- A bearing sleeve in the eye at each end of a suspension damper; the eye rocks on it by some degrees.
- Damper eye: 14 mm bore, 18 mm wide, steel.
- Upper mount: a steel fork with an 18.7 mm gap and 10.5 mm holes. An M10 bolt draws it shut on the sleeve with 25 kN.
- Lower mount: a slot 18.5 mm wide in an aluminium arm, also with an M10 bolt through it.
- One sleeve must suit both mounts and leave the eye free to turn.
- Load across the sleeve: up to 9 kN at full bump.
- Greased at assembly; mud and spray afterwards.
- Needed: 240 a year.

Length decides whether this joint works. At 18.4 mm the sleeve slips into the 18.5 mm slot and the 18.7 mm fork, yet stands 0.4 mm longer than the eye. The fork therefore closes on the sleeve, and the eye stays free.

The outside is 13.94 mm, for a running fit in the 14 mm eye. The bore is 10.2 mm, close on the bolt so that the damper doesn't knock. That leaves a wall of 1.9 mm. With 0.3 mm chamfers each end bears on the fork, round its 10.5 mm hole, with 53 mm², and 25 kN presses it with 470 MPa. Soft stainless would yield, so I take 420 bar that comes quenched and tempered.

At full bump the eye presses the running face with 9,000 / (13.94 × 18) = 36 MPa, which grease can cope with in a slow rocking joint.

Running face and bore are turned in one chucking, so they are concentric.

The model, in build123d:

```python
"""Eye sleeve."""

from build123d import *

EYE_SLOT = 18.5
BOLT_BORE, EYE_BORE, EYE_SLEEVE_L = 10.2, 14, EYE_SLOT - 0.1


def section(*points):
    """The half section of a round piece, from (diameter, z); a third number chamfers that corner."""
    with BuildSketch(Plane.XZ) as sketch:
        Polygon(*[(p[0] / 2, p[1]) for p in points], align=None)
        for d, z, size in (p for p in points if len(p) > 2):
            chamfer(sketch.vertices().sort_by_distance((d / 2, z))[0], size)
    return sketch.sketch


with BuildPart() as part:
    revolve(section((BOLT_BORE, 0), (EYE_BORE - 0.06, 0, 0.3), (EYE_BORE - 0.06, EYE_SLEEVE_L, 0.3), (BOLT_BORE, EYE_SLEEVE_L)), Axis.Z)

result = part.part
```
